Design the stop that keeps a router's vertical lead screw from shifting along its axis. One sits above the screw's lower bearing and one below its upper bearing.

- The screw is 8 mm in diameter.
- Each bearing is a 608. Its inner ring is 12.5 mm across, its seal starts at 13.1 mm, and the face is level with its housing. Only the inner ring may be touched.
- At the bottom of travel, the moving slide's 15.4 mm bore passes over the lower stop.
- At the top of travel, screw heads on the slide come within 7.7 mm of the upper bearing's face.
- Axial load: about 30 N in work, and up to 400 N if the slide is driven against its end stop.
- It must come off again for service.
- 40 a year are needed, for a dusty indoor room.

The slide's bore leaves little room round the screw, so I choose a plain ring with one radial set screw. It is turned from 6061 aluminium, reamed to 8.02 mm and tapped M3.

At 14 mm outside diameter it clears the slide's bore by 0.7 mm all round. The wall is 3 mm thick, so a 3 mm set screw ends flush and nothing catches. The height is 6.5 mm, which leaves 1.2 mm to the screw heads at the top of travel.

A full flat face of 14 mm would rub on the bearing's seal. A nose 11 mm across and 0.5 mm high therefore bears on the inner ring alone. The outer edges have 0.3 mm chamfers.

The 30 N of normal work is light for an M3 set screw. Whether it holds 400 N on the screw's thread is to be tested.

CAD program (build123d, mm):

```python
"""Small collar."""

from functools import cache
from build123d import *

COLLARS = {"small": (14, 6.5, 3), "large": (26, 8.5, 4)}  # diameter, height, set screw
COLLAR_NOSE, COLLAR_BORE, COLLAR_EDGE = (11, 0.5), 8.02, 0.3
X = Vector(1, 0, 0)
Z = Vector(0, 0, 1)
ON_BASE = (Align.CENTER, Align.CENTER, Align.MIN)
CUT = Mode.SUBTRACT


def frame(at, z=Z, x=None):
    return Plane(origin=at, z_dir=z, x_dir=x).location


def turned(profile, mode=Mode.ADD):
    """A profile of (radius, z), revolved about z."""
    with BuildSketch(Plane.XZ) as section:
        Polygon(*profile, align=None)
    revolve(section.sketch, Axis.Z, mode=mode)


def bosses(d, length, along, *points, mode=Mode.ADD):
    with Locations(*(frame(p, along) for p in points)):
        Cylinder(d / 2, length, align=ON_BASE, mode=mode)


def holes(d, depth, along, *points):
    bosses(d, depth, along, *points, mode=CUT)


def collar(d, height, screw):
    """Its nose bears on a bearing's inner ring alone."""
    bore, (nose_d, nose), edge = COLLAR_BORE / 2, COLLAR_NOSE, COLLAR_EDGE
    with BuildPart() as ring:
        turned([(bore, 0), (nose_d / 2, 0), (nose_d / 2, nose), (d / 2 - edge, nose), (d / 2, nose + edge), (d / 2, height - edge), (d / 2 - edge, height), (bore, height)])
        holes(screw, d, X, (0, 0, (height + nose) / 2))
    return ring.part


@cache
def make_small_collar():
    return collar(*COLLARS["small"])


result = make_small_collar()
```
